This part joins a folding arm to the hub of a delivery multirotor. Datum: centre of the upright joint face, x outward, z up, in mm.

- Hub plates at z = ±27 have M4 holes at x = -130.5 and -92.5, y = ±19.5. The opening in the outer skin is 51 wide.
- The arm's flange closes on the joint face. Its 24 wide knuckle, flat underneath, folds 90° down about a 6 mm shoulder screw along y at z = -36.
- The knuckle has a 1 mm lining each side. On one side a 10 mm bush slides in this part; its 23 x 1.5 flange has a flat 10 from the axis. The screw needs 48 over the outer faces.
- A 14 wide catch turns on a 5 mm pin at x = -22, z = 34. Its 10 mm spring stands at x = -39.
- A 10 mm harness passes at z = -12 and is gripped by a rubber plug at the inner end.
- Lift: 160 N, 545 out.
- Outdoors; 480 a year.

Lift makes 160 N x 0.545 m = 87 N m, which presses the arm on the upper edge of the joint face. From there to the pin is 62 mm, so each sees 1.4 kN. The edge is 2 mm thick and about 32 mm wide between its rounded corners, which gives 22 MPa. Milled 6061-T6 carries that easily.

The neck is a box of 48 x 54 mm with a 44 x 50 mm cable room. Between the hub plates it opens into a cage: four corner posts, 9 mm wide, take the M4 threads, and windows remove the rest. The end window also holds the rubber plug.

The ears below are 11 and 9 mm thick. The slot between them is off centre, which leaves room for the bush's flange and 0.5 mm of float. Its back wall stops the folded knuckle and keeps the bush from turning. Two ears on top hold the catch's pin, and a round pocket locates the spring.

CAD program (CadQuery, mm):

```python
"""Arm root."""

import cadquery as cq

PITCH = {3: 0.5, 4: 0.7, 5: 0.8, 6: 1, 10: 1}
TIGHT = 0.02  # a dowel's hole is this much under its size
PILOT = 2  # a tap's hole runs this far past its thread
HUB_H = 54  # between the plates
ROOT_L, ROOT_W, NECK_L, ROOT_CORNER = 135, 48, 85, 8
ROOT_POST, ROOT_NOSE = 9, 1  # corner posts of the cage between the plates, and its lead-in
ROOT_SCREW_X = (ROOT_POST / 2 - ROOT_L, -92.5)  # the outer screws stand three diameters inside the plates' edge
ROOT_SCREWS = [(x, s * (ROOT_W - ROOT_POST) / 2) for x in ROOT_SCREW_X for s in (1, -1)]
CAGE_X = sum(ROOT_SCREW_X) / 2
ROOT_THREAD = 9
NECK_ROOM = (44, -25, 25)  # width, floor, roof
END_WINDOW = (ROOT_W - 2 * ROOT_POST, 42)
R_SMALL, R_MID, R_BIG = 3.5, 6.5, 8.5  # inside corners for mills of 6, 12 and 16
FOLD_Z = -36
FOLD_R = 10
FOLD_PIN = 6
RUN = 0.05  # play of a pin in its eye
KNUCKLE_W, SIDE_PLAY, PIN_LEAD, STOP_PLAY = 24, 0.2, 0.4, 0.1
FRICTION_T = 1
CHEEK = KNUCKLE_W / 2 + FRICTION_T
BUSH_D, BUSH_FLANGE, BUSH_FLOAT = 10, (23, 1.5), 0.5  # slides in one ear, so that the screw squeezes the knuckle against the other; a flat keeps it from turning
FORK_SLOT = (-CHEEK, CHEEK + BUSH_FLANGE[1] + BUSH_FLOAT)
CATCH_PIVOT, CATCH_PIN_AT, CATCH_PIN = (-22, 34), (22, 35), 5
CATCH_W = 14
CATCH_EAR = 6
CATCH_PLAY = 0.25  # between hook and pin while thrust holds the joint shut
CATCH_UNDER = CATCH_PIN_AT[1] + CATCH_PIN / 2 + CATCH_PLAY
SPRING_X = -39
SPRING_BOSS, SPRING_STEP_X, SPRING_POCKET = 3, -32, 10.5  # it stands in a pocket at each end
SPRING_SEATS = (HUB_H / 2, CATCH_UNDER + 3.5)
UP = (0, 0, 1)
DOWN = (0, 0, -1)
FRONT = (0, -1, 0)


def near(body, *points):
    """The edges across a body that lie nearest to these points of its side view."""
    return body.newObject([body.edges(cq.selectors.NearestToPointSelector((x, 0, z))).val() for x, z in points])


def rounded(w, h, r):
    """A rectangle with rounded corners."""
    return cq.Sketch().rect(w, h).vertices().fillet(r)


def bore(body, point, way, d, depth, lead=0.0):
    """A round hole from point along way, with a lead-in chamfer if asked."""
    body = body.cut(cq.Workplane(cq.Plane(origin=point, normal=way)).circle(d / 2).extrude(depth))
    if lead:
        body = body.cut(
            cq.Workplane(obj=cq.Solid.makeCone(d / 2 + lead, d / 2 - lead, 2 * lead, cq.Vector(*point), cq.Vector(*way)))
        )
    return body


def tapped(body, point, way, d, depth):
    """A blind tapped hole with its pilot."""
    body = bore(body, point, way, d, depth)
    return bore(body, point, way, d - PITCH[d], depth + PILOT)


top, lug = HUB_H / 2, FOLD_Z - FOLD_R
width, floor, roof = NECK_ROOM
window = ROOT_SCREW_X[1] - ROOT_SCREW_X[0] - ROOT_POST

# body with the hinge lug below
root = (
    cq.Workplane("XZ", origin=(0, ROOT_W / 2, 0))
    .moveTo(-ROOT_L, -top)
    .lineTo(-26, -top)
    .lineTo(-15, lug)
    .lineTo(0, lug)
    .threePointArc((FOLD_R, FOLD_Z), (0, FOLD_Z + FOLD_R))
    .lineTo(0, top)
    .lineTo(-ROOT_L, top)
    .close()
    .extrude(ROOT_W)
)
root = near(root, (-26, -top), (-15, lug)).fillet(8)
root = near(root, (0, FOLD_Z + FOLD_R)).fillet(R_SMALL)
root = near(root, (-ROOT_L, top), (-ROOT_L, -top)).chamfer(ROOT_NOSE)

# the neck's shoulders are rounded
neck = cq.Workplane("YZ", origin=(-NECK_L, 0, 0)).placeSketch(rounded(ROOT_W, HUB_H, ROOT_CORNER)).extrude(NECK_L)
shoulders = (
    cq.Workplane("YZ", origin=(-NECK_L, 0, top))
    .rect(ROOT_W + 2, 2 * ROOT_CORNER)
    .extrude(NECK_L)
    .cut(neck)
)
root = root.cut(shoulders)

# the catch turns between these
x, z = CATCH_PIVOT
ears = (
    cq.Workplane("XZ", origin=(0, KNUCKLE_W / 2, 0))
    .polyline([(x - 35, top - 1), (x + 21, top - 1), (x + 21, top), (x + 14, top), (x + 5, z + CATCH_EAR), (x - 6, z + CATCH_EAR), (x - 30, top), (x - 35, top)])
    .close()
    .extrude(KNUCKLE_W)
)
ears = near(ears, (x + 14, top), (x - 30, top), (x + 5, z + CATCH_EAR), (x - 6, z + CATCH_EAR)).fillet(R_MID)
root = root.union(ears)

# the catch's slot; its floor is higher round the spring
root = root.cut(
    cq.Workplane(origin=(CATCH_PIVOT[0], 0, top + SPRING_BOSS))
    .box(70, CATCH_W + 2 * SIDE_PLAY, 20, centered=(True, True, False))
)
root = root.cut(
    cq.Workplane(origin=(SPRING_STEP_X + 50 / 2, 0, top))
    .placeSketch(rounded(50, CATCH_W + 2 * SIDE_PLAY, R_SMALL))
    .extrude(SPRING_BOSS)
)

# cable room in the neck
root = root.cut(
    cq.Workplane("YZ", origin=(-NECK_L, 0, (floor + roof) / 2))
    .placeSketch(rounded(width, roof - floor, R_BIG))
    .extrude(NECK_L + FOLD_R)
)

# three windows leave a cage between the plates
root = root.cut(
    cq.Workplane("YZ", origin=(-ROOT_L, 0, 0))
    .placeSketch(rounded(*END_WINDOW, R_MID))
    .extrude(ROOT_L - NECK_L)
)
root = root.cut(
    cq.Workplane("XZ", origin=(CAGE_X, ROOT_W, 0))
    .placeSketch(rounded(window, 44, R_MID))
    .extrude(2 * ROOT_W)
)
root = root.cut(
    cq.Workplane("XY", origin=(CAGE_X, 0, -HUB_H))
    .placeSketch(rounded(window, 38, R_MID))
    .extrude(2 * HUB_H)
)

# the knuckle's slot; its back wall stops the folded arm, and keys the bush
root = root.cut(
    cq.Workplane(origin=(-FOLD_R - STOP_PLAY, FORK_SLOT[0], floor + 5 - 30))
    .box(3 * FOLD_R, FORK_SLOT[1] - FORK_SLOT[0], 30, centered=False)
)

root = bore(root, (0, ROOT_W / 2, FOLD_Z), FRONT, BUSH_D, ROOT_W / 2, PIN_LEAD)
root = bore(root, (0, 0, FOLD_Z), FRONT, FOLD_PIN + RUN, ROOT_W / 2)
root = bore(root, (CATCH_PIVOT[0], KNUCKLE_W / 2, CATCH_PIVOT[1]), FRONT, CATCH_PIN - TIGHT, KNUCKLE_W, PIN_LEAD)
root = bore(root, (SPRING_X, 0, SPRING_SEATS[0]), UP, SPRING_POCKET, 2 * SPRING_BOSS)
for x, y in ROOT_SCREWS:
    root = tapped(root, (x, y, top), DOWN, 4, ROOT_THREAD)
    root = tapped(root, (x, y, -top), UP, 4, ROOT_THREAD)

result = root
```
